A boxing robot takes its punches on this plate, which closes the front of the chest and lets warm air out.

All positions are from the midpoint of the shoulder axis, x forward and z up.
- The two chest shells have side walls with inner faces at y = ±53, ending at x = 40. Floor and roof have inner faces at z = -24.3 and 19.8. The floor's side corners are cut by a 5 mm chamfer.
- Floor and roof end in a nose whose front edge runs from (40, ±53) to (56.5, ±17.5) and straight across.
- M2 screws come through the side walls at x = 32, z = ±15.1, and need threads in this part.
- Shoulder servos fill the sides up to x = 35, between z = -12 and 12.
- An opponent's arm pushes with about 8 N at stall.
- Two people must be able to slide it in from the front. 500 a year.

The nose's outline asks for three facets, and the screws sit behind the front, beside the servos. One folded strip of 1.2 mm 5052-H32 covers both: two shallow bends of 25° at the nose and one at each side, where the sheet turns back inside the shells.

Each side becomes a fork that passes above and below the servo. Its prongs are 6 mm wide, from 12.3 to 18.3 mm off the axis. A clinch nut in a 3.6 mm hole at 15.1 then has 2.8 mm from its centre to the nearer edge, about the least that it accepts.

The plate is 43.1 mm high, which leaves 0.5 mm at floor and roof so that it slides in. Its lower corners are cut away for the chamfer. Each slanted facet has two upright slots as vents. An 8 N push at mid-span gives 8 x 106/4 = 212 N mm, about 20.5 MPa. Impacts need a test.

The model, in FreeCAD:

```python
"""Breast plate. Three facets; a fork at each side reaches inside the shells, past the shoulder servo."""

import math
import FreeCAD as App
import Part
from FreeCAD import Vector

T = 1.2  # sheet thickness
BEND_R = 1.2  # inside
CLINCH_HOLE = 3.6
CASE_L = 45
CASE_W = 24
NOSE = 10  # from the servo's axis to the near end of its case
TAIL = CASE_L - NOSE
SEAT = 12
SKIRT = 0.3
SPAN = 38
HALF = SPAN / 2
SHOULDER_Y = 81
YOKE_REACH = 21
SHOULDER_SERVO_Y = SHOULDER_Y - YOKE_REACH - HALF
WALL = SHOULDER_SERVO_Y + SEAT  # inner face of the sides
CHEST_TOP = 21
CHEST_FLOOR = -25.5
CHEST_FRONT, CHEST_NOSE, NOSE_HALF = 40, 56.5, 17.5
TAB_HALF = 18.3
FRONT_SCREW_X = 32
SHELL_SCREW_Z = 15.1
PANEL_PLAY = 0.5
PANEL_LOW, PANEL_HIGH = CHEST_FLOOR + T + PANEL_PLAY, CHEST_TOP - T - PANEL_PLAY
BREAST_VENTS = [(-8, 6, 4), (3, 12, 3)]  # height, length and width


def folded(*points):
    """The section of a strip that is bent at each inner point of its middle line."""
    ways = [(b - a).normalize() for a, b in zip(points, points[1:])]
    lefts = [Vector(-w.y, w.x, 0) for w in ways]

    def edge(k, side):
        return points[k] + lefts[k] * (side * T / 2)

    def flank(side):
        edges, start = [], edge(0, side)
        for point, before, after, n, m in zip(points[1:], ways, ways[1:], lefts, lefts[1:]):
            radius = math.copysign(BEND_R + T / 2, before.cross(after).z)
            centre = point + (n + m) * (radius / (1 + n.dot(m)))
            reach = side * T / 2 - radius
            a, middle, b = centre + n * reach, centre + (n + m).normalize() * reach, centre + m * reach
            edges.append(Part.LineSegment(start, a).toShape())
            edges.append(Part.Arc(a, middle, b).toShape())
            start = b
        edges.append(Part.LineSegment(start, edge(-1, side)).toShape())
        return edges

    far_end = Part.LineSegment(edge(-1, -1), edge(-1, 1)).toShape()
    near_end = Part.LineSegment(edge(0, 1), edge(0, -1)).toShape()
    return Part.Face(Part.Wire(flank(-1) + [far_end] + flank(1)[::-1] + [near_end]))


def oblong(x0, x1, z0, z1, y0, y1):
    return Part.makeBox(x1 - x0, y1 - y0, z1 - z0, Vector(x0, y0, z0))


def slot(x, z, length, width, y0, y1):
    """An upright slot, cut along y."""
    r, h = width / 2, (length - width) / 2
    a, b = Vector(x - r, y0, z - h), Vector(x + r, y0, z - h)
    c, d = Vector(x + r, y0, z + h), Vector(x - r, y0, z + h)
    wire = Part.Wire([
        Part.Arc(a, Vector(x, y0, z - h - r), b).toShape(),
        Part.LineSegment(b, c).toShape(),
        Part.Arc(c, Vector(x, y0, z + h + r), d).toShape(),
        Part.LineSegment(d, a).toShape(),
    ])
    return Part.Face(wire).extrude(Vector(0, y1 - y0, 0))


inner = WALL - T / 2
corner, tip = Vector(CHEST_FRONT - 0.4, inner, 0), Vector(CHEST_NOSE - T / 2, NOSE_HALF - 0.1, 0)
slant, run = (tip - corner).normalize(), (tip - corner).Length
fork = Vector(FRONT_SCREW_X - 3.5, inner, 0)

# One half, from the fork to the middle of the front
half = folded(fork, corner, tip, Vector(tip.x, 0, 0)).extrude(Vector(0, 0, PANEL_HIGH - PANEL_LOW))
half.translate(Vector(0, 0, PANEL_LOW))

# Cuts through the slanted facet, drawn with x along it from the corner
outline = [(-4, PANEL_LOW), (8, PANEL_LOW), (2.5, -TAB_HALF), (-4, -TAB_HALF), (-4, PANEL_LOW)]
cuts = [
    Part.Face(Part.makePolygon([Vector(x, -3, z) for x, z in outline])).extrude(Vector(0, 6, 0)),
    oblong(-4, 3.5, TAB_HALF, PANEL_HIGH, -3, 3),
]
for z, length, width in BREAST_VENTS:
    cuts.append(slot(run - 6, z, length, width, -3, 3))
facet = App.Placement(corner, App.Rotation(Vector(0, 0, 1), math.degrees(math.atan2(slant.y, slant.x))))
for cut in cuts:
    half = half.cut(cut.transformed(facet.toMatrix()))

# Cuts through the fork
cuts = [
    oblong(fork.x, CHEST_FRONT, PANEL_LOW, -TAB_HALF, WALL - T, WALL),
    oblong(fork.x, CHEST_FRONT, TAB_HALF, PANEL_HIGH, WALL - T, WALL),
    oblong(fork.x, TAIL + SKIRT, -CASE_W / 2 - SKIRT, CASE_W / 2 + SKIRT, WALL - T, WALL),
]
for s in (-1, 1):
    cuts.append(Part.makeCylinder(CLINCH_HOLE / 2, T, Vector(FRONT_SCREW_X, WALL, s * SHELL_SCREW_Z), Vector(0, -1, 0)))
for cut in cuts:
    half = half.cut(cut)

plate = half.fuse(half.mirror(Vector(0, 0, 0), Vector(0, 1, 0))).removeSplitter()

result = plate
Part.show(result)
```
